Seal between the mouth of a top-loading autoclave and its lid. Radii are from the chamber axis, heights from the seat.

- The seat is a flat ring from r = 150.5 to 158 mm. Outside it stands a metal wall at r = 158, 9 mm high, with a groove at its foot, 0.8 mm deep and 2.65 high.
- The shut lid's inside lies 16.4 mm high at r = 150.6, and 13 mm high over the wall.
- The lid comes down from above. Shutting and locking are done by hand, at 60 N or less each, so the seal may resist only lightly.
- It must hold steam at up to 0.26 MPa and 135 °C.
- It must stay in place when the lid lifts off.
- Baskets 297 mm across, measured over the ends of their handles, pass through it.
- Media and ethanol get on it.
- One per machine, 1,500 a year.

A flat ring would have to be squeezed by the user's hand. I let the steam do the squeezing: the seal has a lip that only touches the lid when it shuts.

The lip leans inward and upward, under 2 mm thick, and stands 17.9 mm high when free. That is 1.5 mm above the lid's inside, so it bends lightly and closes the gap. The space beneath it is open to the chamber, and rising pressure pushes the lip harder against the lid.

Steam also presses the body outward. The metal wall backs it for 9 mm; above that a 4 mm gap remains below the lid. The body is 4.1 mm thick, so the shear there is 0.26 × 4 / 4.1 = 0.25 MPa, little for silicone.

A bead at the foot is 0.5 mm larger in radius than the groove, and the back is 0.6 mm larger than the wall. The ring therefore sits sprung in place without glue. It is moulded in one piece, as a joint could leak. Silicone stands the 135 °C.

CAD program (CadQuery, mm):

```python
"""Gasket. Its bead springs into the flange's groove; steam presses its back to the wall and its lip to the lid."""

import cadquery as cq

BORE_R = 150
WALL_R = 158
SEAT_Z = 936
MOUTH_Z = 945
BEAD_DEPTH = 0.8
BEAD_H = 2.65
LIP_Z = 16.4

inner, back, bead = WALL_R - 3.5, WALL_R + 0.6, WALL_R + BEAD_DEPTH + 0.5
gasket = (
    cq.Workplane("XZ")
    .polyline([
        (inner, 0), (bead, 0), (bead, BEAD_H - 0.7), (back, BEAD_H), (back, MOUTH_Z - SEAT_Z), (WALL_R, 12), (WALL_R - 2, 14.3),
        (BORE_R + 0.6, LIP_Z + 1.5), (BORE_R, LIP_Z), (inner, 13),
    ])
    .close()
    .revolve(360, (0, 0, 0), (0, 1, 0))
)

result = gasket
```
